- This ring carries a robot reducer's front half on crossed rollers, against a tilting moment of 187 N m.
- Heights run forward from the reducer's rear face.
- Rollers: 36, each 6 × 5.8 mm, at right angles to their neighbours, on a 70 mm circle at 14 mm. The outer ring's bore is 71 mm.
- Seal lip for a 69 mm track, between 20 and 25 mm, at 81 rpm.
- Gear ring in front: face at 26 mm, 53.99 mm spigot back to 23 mm, sealed by a 54 × 1 mm O-ring. M3 bolts on a 62 mm circle: 16 from 11.25°, four from 45°; up to 6 mm of thread.
- A flexible gear goes in from the rear, 50.7 mm over its teeth. Its thin diaphragm has its front face at 7.5 mm and curves forward into a 49.6 mm barrel with a 1 mm radius.
- Torque 191 N m momentary; greased; 5,000 a year.

Crossed rollers need a square track standing on its corner, hard and exact. The ring is 100Cr6, forged, soft annealed, turned and tapped. Only the raceway is then hardened, 1.5 mm deep. It is ground with the pilot bore, and has a 1 mm wide relief at its apex for the wheel.

The tapped holes must stay out of that hard skin. Their drill ends 8 mm below the front face, which leaves 2.1 mm to the raceway.

The 52 mm bore lets the 50.7 mm teeth pass with 0.65 mm all round. The ring starts at 8.5 mm, 1 mm clear of the diaphragm, and a 1.5 mm chamfer widens the gap at the curved knee.

In front, a 54 mm bore takes the spigot. A recess 0.78 mm deep around it squeezes the O-ring by 22%. The outside is the 69 mm seal track, with a 30° lead-in only 1 mm long, so the seal goes on over a sleeve.

The model, in build123d:

```python
"""Inner ring."""

import math
from build123d import *

SPLINE_Z = 26.0  # inner ring | circular spline
EDGE = 0.4
LEAD_IN = 0.3
FRONT_PCD, FRONT_BOLTS = 62.0, 16
FRONT_BOLT_ANGLE = 180 / FRONT_BOLTS
THREAD_D, THREAD_PITCH = 3.0, 0.5
TAP_DRILL_D = THREAD_D - THREAD_PITCH
THREAD_DEPTH, TAP_DRILL_DEPTH = 6.0, 7.5
THREAD_SINK_D = 3.2
DRILL_POINT = 140
SCREWS = 4
SPLINE_SCREW_ANGLE = 45
TOOTH_Z = 23.0
SPIGOT_D = 54.0
RACE_D, RACE_Z = 70.0, 14.0
ROLLER_D = 6.0
RACE_HALF = ROLLER_D / math.sqrt(2)  # half the diagonal of the square raceway
RACE_RELIEF = 1.0
INNER_RING_D = 69.0
INNER_RING_Z, INNER_RING_BORE_D, INNER_RING_EDGE = 8.5, 52.0, 1.5
SPIGOT_SEAT_Z = TOOTH_Z - 1
SHAFT_LEAD = 0.5
TRACK_LEAD, TRACK_LEAD_DEPTH = 1.0, 0.6  # on the inner ring
SPLINE_GROOVE_WIDTH, SPLINE_GROOVE_DEPTH = 1.3, 0.78
SPIGOT_RECESS_D = SPIGOT_D + 2 * SPLINE_GROOVE_WIDTH


def half_section(*corners):
    """The face that a round piece is revolved from; corners are (diameter, height)."""
    return Face(Wire.make_polygon([(d / 2, 0, z) for d, z in corners]))


def band(bore, outside, z0, z1):
    return half_section((bore, z0), (outside, z0), (outside, z1), (bore, z1))


def rims(piece, *corners):
    """The circular edges of a piece at these (diameter, height)."""
    circles = piece.edges().filter_by(GeomType.CIRCLE)
    return [e for e in circles for d, z in corners if abs(2 * e.radius - d) < 1e-4 and (e.arc_center - Vector(0, 0, z)).length < 1e-4]


def polar(radius, angle):
    return radius * math.cos(math.radians(angle)), radius * math.sin(math.radians(angle))


def circle_of(pcd, count, angle, z, down=False):
    """Places on a bolt circle in the face at z; down: that face looks to the rear."""
    return [Pos(*polar(pcd / 2, angle + k * 360 / count), z) * Rot(180 * down, 0, 0) for k in range(count)]


def point_length(d):
    return d / 2 / math.tan(math.radians(DRILL_POINT / 2))


def tapped_hole():
    """Section of a blind M3 hole with its tap drill."""
    sink = (THREAD_SINK_D - THREAD_D) / 2
    return half_section((0, 0), (THREAD_SINK_D, 0), (THREAD_D, -sink), (THREAD_D, -THREAD_DEPTH), (TAP_DRILL_D, -THREAD_DEPTH),
                        (TAP_DRILL_D, -TAP_DRILL_DEPTH), (0, -TAP_DRILL_DEPTH - point_length(TAP_DRILL_D)))


def holes(section, places):
    """Cuts a hole of this section at each place, in the piece that is being built."""
    hole = Solid.revolve(section, 360, Axis.Z)
    with Locations(*places):
        add(hole, mode=Mode.SUBTRACT)


def raceway(pitch_d=RACE_D):
    """Section of the roller track: a square on its corner, with a grinding relief in each ring."""
    flank, relief = 2 * RACE_HALF - RACE_RELIEF, RACE_RELIEF / 2
    side = [(flank, -relief), (2 * RACE_HALF, -relief), (2 * RACE_HALF, relief), (flank, relief), (0, RACE_HALF)]
    return half_section(*[(pitch_d + way * d, RACE_Z + way * z) for way in (1, -1) for d, z in side])


def track_lead(d, z, way, length=SHAFT_LEAD, depth=LEAD_IN):
    """Section of what the lead-in takes off the end of a seal's track."""
    return half_section((d - 2 * depth, z), (d + 2 * depth, z), (d + 2 * depth, z - 2 * way * length))


with BuildPart() as ring:
    revolve(band(INNER_RING_BORE_D, INNER_RING_D, INNER_RING_Z, SPLINE_Z), Axis.Z)
    revolve(band(0, SPIGOT_D, SPIGOT_SEAT_Z, SPLINE_Z), Axis.Z, mode=Mode.SUBTRACT)
    revolve(band(0, SPIGOT_RECESS_D, SPLINE_Z - SPLINE_GROOVE_DEPTH, SPLINE_Z), Axis.Z, mode=Mode.SUBTRACT)
    revolve(raceway(), Axis.Z, mode=Mode.SUBTRACT)
    chamfer(rims(ring, (INNER_RING_BORE_D, INNER_RING_Z)), INNER_RING_EDGE)  # room for the flexspline's knee
    chamfer(rims(ring, (INNER_RING_D, INNER_RING_Z)), EDGE)
    revolve(track_lead(INNER_RING_D, SPLINE_Z, 1, TRACK_LEAD, TRACK_LEAD_DEPTH), Axis.Z, mode=Mode.SUBTRACT)
    holes(tapped_hole(), circle_of(FRONT_PCD, FRONT_BOLTS, FRONT_BOLT_ANGLE, SPLINE_Z))
    holes(tapped_hole(), circle_of(FRONT_PCD, SCREWS, SPLINE_SCREW_ANGLE, SPLINE_Z))

result = ring.part
```
